Anglers lift the battery out of this bait boat after each session, with wet hands and no tools. The part closes the opening above it.

Datum: centre of the hatch on the foredeck's plane, which rises aft at 15.7°; x to the side, y aft along the slope.
- The opening is 77.5 mm wide at the foredeck's plane. A raised coaming round it, 82.7 wide outside, carries a sealing bead whose top is 3 mm above the plane. A 3 mm foam gasket, bonded inside this part, must be squeezed by 1 mm.
- Ahead of the opening, gaps at x = ±36 let something reach under the 3 mm deck.
- Behind it, at y = 48, a captive M4 thumb screw enters a seat that lies level, not sloped, 10.9 mm above the datum.
- The battery, 57 mm square and centred 5 mm to port, has a level top 5 mm below the datum. It must not jump out of its bay.
- Rain and waves. 6,000 a year.

One screw can hold only one end, so the front has to hook. Two grooved steel pins, 2 mm thick and 2.15 over their ridges, reach forward under the deck as toes. Each is pressed through two ribs of the lid, in holes drilled in a jig after moulding; moulding them would take a slide. The lid goes in tilted, rocks on its toes and swings down onto the bead.

It is moulded in ABS and painted: 88 × 78 mm, standing 7 mm proud, with a 2 mm skin. That puts the inside 5 mm above the deck, so the 3 mm gasket meets the bead with 1 mm of squeeze.

The lug for the thumb screw is cut level, to lie flat on its seat although the lid slopes. Ribs down both sides locate the lid in the opening, with 0.3 mm of play a side at the front and 0.5 at the back, and stiffen it against the gasket, together with a cross rib. Two more ribs are cut level, 0.3 mm above the battery, and keep it down. The top has a shallow sunk field, 0.4 mm deep, which leaves 1.6 mm of skin under it.

The part in CadQuery (millimetres):

```python
"""Hatch."""

import math
import cadquery as cq

WALL = 3
DRAFT = math.tan(math.radians(1))
RIB_DRAFT = math.tan(math.radians(0.6))
SEAT_Z = 232
BOW_TOP_Y, BOW_TOP_Z, CREASE_Y = -241, 190, -92
FOREDECK_SLOPE = (SEAT_Z - BOW_TOP_Z) / (CREASE_Y - BOW_TOP_Y)
FOREDECK_TILT = math.degrees(math.atan(FOREDECK_SLOPE))
HATCH_W, HATCH_L, HATCH_H, HATCH_Y, HATCH_T, HATCH_R = 88, 78, 7, -130.5, 2, 3
PANEL, PANEL_DEPTH = (66, 60, 2), 0.4  # sunk field in the lid's top
HATCH_RIM_Z = 1.3
HATCH_GAP = 0.4
COAMING_W = 2.8
TOE_D = 2
TOE_L = 18
TOE_TIP = -35.9
TOE_RIB_W, TOE_RIB_YS = 4.4, (-27, -19.5)  # each toe is pressed through two ribs
LID_RIB, LID_RIB_Z, LID_RIB_GAP, LID_BEAM_Y, KEEPER_X, KEEPER_GAP = 1.3, -7, 0.15, 29.4, 23, 0.3
LUG_W = 26
LUG_T = 2.6
LUG_END = 5.5
THUMB_Y = -84
ROOF_Z = 138
FLOOR_Z = ROOF_Z + WALL
BATTERY = (57, 57, 72)
BATTERY_X = 5
CRADLE_T = 3
BATTERY_TOP = FLOOR_Z + CRADLE_T + BATTERY[2]


def both(half):
    """The closed outline, anticlockwise, of which this is the port half."""
    return [*half, *[(-x, y) for x, y in reversed(half)]]


def inset(points, by):
    """An anticlockwise outline drawn in, level, by that much."""
    out = []
    for a, b, c in zip(points[-1:] + points[:-1], points, points[1:] + points[:1]):
        m, n = (cq.Vector(p[1] - q[1], q[0] - p[0], 0).normalized() for p, q in ((a, b), (b, c)))
        move = (m + n) * (by / (1 + m.dot(n)))
        out.append((b[0] + move.x, b[1] + move.y))
    return out


def prism(points, root, end, draft=DRAFT):
    """Has this outline at its free end, and grows toward its root by the draft."""
    return (
        cq.Workplane("XY", origin=(0, 0, root))
        .polyline(inset(points, -draft * abs(end - root)))
        .close()
        .workplane(offset=end - root)
        .polyline(points)
        .close()
        .loft(ruled=True)
    )


def block(x0, x1, y0, y1, root, end):
    return prism([(x0, y0), (x1, y0), (x1, y1), (x0, y1)], root, end, RIB_DRAFT)


def post(x, y, root, end, d, draft=RIB_DRAFT):
    """A boss or core pin: d across at its free end."""
    length = abs(end - root)
    return cq.Solid.makeCone(
        d / 2 + draft * length, d / 2, length, cq.Vector(x, y, root), cq.Vector(0, 0, math.copysign(1, end - root))
    )


HATCH_AT = cq.Location(
    cq.Vector(0, HATCH_Y, BOW_TOP_Z + FOREDECK_SLOPE * (HATCH_Y - BOW_TOP_Y)), cq.Vector(1, 0, 0), FOREDECK_TILT
)


def rounded(width, length, radius):
    return cq.Sketch().rect(width, length).vertices().fillet(radius).reset()


def hatch_skin(wall=0):
    """On the foredeck's plane."""
    rows = [(-1 if wall else HATCH_RIM_Z, wall), (HATCH_H - wall, wall + 0.25)]
    sections = [
        rounded(HATCH_W - 2 * u, HATCH_L - 2 * u, HATCH_R - wall).moved(cq.Location(cq.Vector(0, 0, z)))
        for z, u in rows
    ]
    return cq.Workplane("XY").placeSketch(*sections).loft(ruled=True)


COAMING_X = HATCH_W / 2 - HATCH_T - 0.25 - HATCH_GAP
OPENING_X = COAMING_X - COAMING_W


def lid_layer(z, thickness):
    """A level layer upward from that height, as the lid sees it."""
    plane = cq.Plane(HATCH_AT.inverse * cq.Location(cq.Vector(0, HATCH_Y, z)))
    return cq.Workplane(plane).rect(200, 200).extrude(thickness)


LID_RIB_X = OPENING_X - LID_RIB_GAP
TOE_X, TOE_Z = LID_RIB_X - 0.1 - TOE_RIB_W / 2, -WALL - TOE_D / 2


def lid_moulding():
    """It swings down on two toes at its front, and a captive thumb screw holds its back. Its ribs locate it in the opening, stiffen it against the gasket and keep the pack down."""
    side, root, front = LID_RIB_X, HATCH_H - 1, TOE_RIB_YS[0] + LID_RIB / 2
    thumb = HATCH_AT.inverse * cq.Location(cq.Vector(0, THUMB_Y, SEAT_Z + LUG_T / 2))
    hole_y = thumb.toTuple()[0][1]

    lug = (
        prism(
            both([(LUG_W / 2, HATCH_L / 2 - 1.2), (LUG_W / 2, hole_y), (LUG_END, hole_y + LUG_END)]),
            LID_RIB_Z,
            HATCH_H - 2,
        )
        .intersect(lid_layer(SEAT_Z, LUG_T))
        .cut(cq.Workplane(obj=post(0, hole_y, root, LID_RIB_Z, 4.9)))
    )

    panel = cq.Workplane("XY", origin=(0, 0, HATCH_H)).placeSketch(rounded(*PANEL)).extrude(-PANEL_DEPTH)

    ribs = block(side - LID_RIB, side - 0.1, front, LID_BEAM_Y + LID_RIB, root, LID_RIB_Z)
    for y in TOE_RIB_YS:
        ribs = ribs.union(block(side - 0.1 - TOE_RIB_W, side - 0.1, y, y + LID_RIB, root, LID_RIB_Z))

    hatch = (
        hatch_skin()
        .faces(">Z")
        .edges()
        .fillet(1)
        .cut(hatch_skin(HATCH_T))
        .cut(panel)
        .union(lug)
        .union(ribs)
        .union(ribs.mirror("YZ"))
        .union(block(LID_RIB / 2 - side, side - LID_RIB / 2, LID_BEAM_Y - 0.2, LID_BEAM_Y + LID_RIB - 0.2, root, -WALL))
    )
    for x in (BATTERY_X - KEEPER_X, BATTERY_X + KEEPER_X):
        keeper = block(x - LID_RIB / 2, x + LID_RIB / 2, front + 6, LID_BEAM_Y, root, LID_RIB_Z + 2.5)
        hatch = hatch.union(keeper.intersect(lid_layer(BATTERY_TOP + KEEPER_GAP, 50)))
    return hatch


toes = (
    cq.Workplane("XZ", origin=(0, TOE_TIP, 0))
    .pushPoints([(TOE_X, TOE_Z), (-TOE_X, TOE_Z)])
    .circle(TOE_D / 2)
    .extrude(-TOE_L)
)

result = lid_moulding().cut(toes)  # drilled in a jig after moulding
```
